Front wall of a humanoid robot's chest frame; 500 a year. y is sideways from the middle, z is height above the hip axis, in mm.

- Closes a cage of two 8 mm side plates, with M4 threads in their front edges at y ±60, z 272, 420 and 555.
- A 5 kg battery slides up from behind and stops against it. Its connector, 16 × 9 and floating 1 mm each way, comes through at y −34, z 440, on M3 screws 14 to each side.
- Carries in front, on M3: power board (y ±51, z 301 and 351), depth camera (y 0, z 376 and 492), speaker (y 36, z 495 and 545), light board (y ±61, z 500), small camera (y ±14, z 563), brake resistor (y 18.3, z 408.2 and y 39.7, z 447.8).
- Chest covers are held by M3 screws from behind at y ±42, z 272; y ±78, z 448; y ±46, z 562.
- Cables need tying down. Those to the neck, the head's camera and the stop button cross from front to back between y −42 and 10, z 510 and 545. Indoor use.

Nearly everything here is a hole in one plane, so I make it a flat plate: 6061, laser cut, then drilled, tapped and anodised. Moving a hole later costs no tooling.

The thickness is 4 mm. That gives an M3 thread eight turns, so spacers and small units screw straight into the plate without nuts, which nobody could reach with the battery in place.

The body is 136 mm wide, just past the side plates. Only the cover screws at y ±78 lie outside it, so two ears reach out to ±87 there and the rest stays narrow. The connector's slot is 19 × 12 mm, which leaves 1.5 mm round its body for the 1 mm of float. Two large windows, behind the power board and beside the speaker, take out about 90 g. The upper one is also the way through for the cables to the neck, the head's camera and the stop button, so it has to stay open. Two pairs of 3.4 mm holes take cable ties. The outer corners have 5 mm radii.

CAD program (build123d, mm):

```python
"""Bulkhead."""

import math
from types import SimpleNamespace as Sizes
from build123d import *

X = Vector(1, 0, 0)
Y = Vector(0, 1, 0)


def facing(at, way, x_dir=None):
    """A place with its Z along way."""
    way = Vector(way)
    return Plane(Vector(at), x_dir=x_dir or (Y if abs(way.X) > 0.9 else X), z_dir=way).location


CUT = Mode.SUBTRACT
DOWN = (Align.CENTER, Align.CENTER, Align.MAX)
METRIC = {2: Sizes(pitch=0.4, clear=2.4, head=3.8, sink=4.4, key=1.5), 2.5: Sizes(pitch=0.45, clear=2.9, head=4.5, sink=5.2, key=2), 3: Sizes(pitch=0.5, clear=3.4, head=5.5, sink=6.2, key=2.5),
          4: Sizes(pitch=0.7, clear=4.5, head=7, sink=7.6, key=3), 5: Sizes(pitch=0.8, clear=5.5, head=8.5, sink=9.2, key=4), 6: Sizes(pitch=1, clear=6.6, head=10, sink=10.6, key=5),
          8: Sizes(pitch=1.25, clear=9, head=13, sink=14, key=6)}


def figure(*corners, r=0):
    """A polygon of corners (u, v) or (u, v, radius)."""
    points, arcs = [Vector(c[:2]) for c in corners], []
    for k, corner in enumerate(corners):
        radius, here = corner[2] if len(corner) > 2 else r, points[k]
        a, b = (points[k - 1] - here).normalized(), (points[(k + 1) % len(points)] - here).normalized()
        half = math.acos(a.dot(b)) / 2
        arcs.append([here + a * (radius / math.tan(half)), here + (a + b).normalized() * (radius / math.sin(half) - radius), here + b * (radius / math.tan(half))] if radius else [here])
    edges = []
    for arc, after in zip(arcs, arcs[1:] + arcs[:1]):
        edges += [Edge.make_three_point_arc(*arc)] if len(arc) > 1 else []
        edges += [Edge.make_line(arc[-1], after[0])] if (arc[-1] - after[0]).length > 1e-6 else []
    return Face(Wire(edges))


def oblong(u0, u1, v0, v1, r=0):
    return figure((u0, v0), (u1, v0), (u1, v1), (u0, v1), r=r)


def slab(axis, a, b, *faces, mode=Mode.ADD):
    """Extrudes outlines from a to b in the piece that is being built."""
    plane = Plane.YZ if axis.X else Plane.XZ if axis.Y else Plane.XY
    extrude([face.moved(Pos(axis * min(a, b)) * plane.location) for face in faces], abs(b - a), dir=axis, mode=mode)


def drill(places, diameter, depth):
    """Holes that go in against each place's Z."""
    with Locations(*places):
        Cylinder(diameter / 2, depth, align=DOWN, mode=CUT)


def tie_holes(place, apart, depth):
    """Two holes for a cable tie, on both sides of a place."""
    drill([place * Pos(s * apart, 0, 0) for s in (1, -1)], 3.4, depth)


def both(*spots):
    """Places of cover screws in pairs, left and right of the middle, from u and z. The length is that of the cover's spacer, and isn't used here."""
    return {(s * u, z): length for u, z, length in spots for s in (1, -1)}


CAGE_Y = 56
CAGE_X = 62
BULKHEAD_T = 4
BULKHEAD_SCREWS = [(s * (CAGE_Y + 4), z) for s in (1, -1) for z in (272, 420, 555)]
CHEST_BOSSES, YOKE_BOSSES = both((42, 272, 25), (78, 448, 50)), both((46, 562, 30))
POWER_Z = 326
POWER_POSTS = [(y, z) for y in (-51, 51) for z in (-25, 25)]
RESISTOR_AT, RESISTOR_SCREWS, PEEP_Z, PEEP_POSTS = (29, 428), [(-10.7, -19.8), (10.7, 19.8)], 560, [(-14, 3), (14, 3)]
CAMERA_Z, CAMERA_POSTS, DOCK_AT, SPEAKER_AT = 434, (-58, 58), (-34, 440), (36, 520)
LAMP_POSTS = [(-61, 500), (61, 500)]
ON_BULKHEAD = CAGE_X + BULKHEAD_T
BULKHEAD_TIES = [(5, 420), (-49, 468)]


def bulkhead_place(y, z, x=0):
    return facing((ON_BULKHEAD + x, y, z), X)


def bulkhead_threads():
    return {"power": [(y, POWER_Z + z) for y, z in POWER_POSTS], "camera": [(0, CAMERA_Z + z) for z in CAMERA_POSTS],
            "dock": [(DOCK_AT[0] + y, DOCK_AT[1]) for y in (-14, 14)], "speaker": [(SPEAKER_AT[0], SPEAKER_AT[1] + z) for z in (-25, 25)],
            "lamp": LAMP_POSTS, "peep": [(y, PEEP_Z + z) for y, z in PEEP_POSTS], "resistor": [(RESISTOR_AT[0] + y, RESISTOR_AT[1] + z) for y, z in RESISTOR_SCREWS]}


with BuildPart() as plate:
    slab(X, CAGE_X, ON_BULKHEAD, figure((-68, 263), (68, 263), (68, 425), (87, 438), (87, 458), (68, 471), (68, 572), (-68, 572), (-68, 471), (-87, 458), (-87, 438), (-68, 425), r=5))
    slab(X, CAGE_X, ON_BULKHEAD, oblong(-38, 38, 286, 362, 10), oblong(-44, 14, 506, 556, 10), oblong(DOCK_AT[0] - 9.5, DOCK_AT[0] + 9.5, DOCK_AT[1] - 6, DOCK_AT[1] + 6, 2), mode=CUT)
    drill([bulkhead_place(*p) for p in BULKHEAD_SCREWS], METRIC[4].clear, BULKHEAD_T)
    drill([bulkhead_place(*p) for p in CHEST_BOSSES | YOKE_BOSSES], METRIC[3].clear, BULKHEAD_T)
    drill([bulkhead_place(*p) for spots in bulkhead_threads().values() for p in spots], 3, BULKHEAD_T)
    for p in BULKHEAD_TIES:
        tie_holes(bulkhead_place(*p), 4.5, BULKHEAD_T)

result = plate.part
```
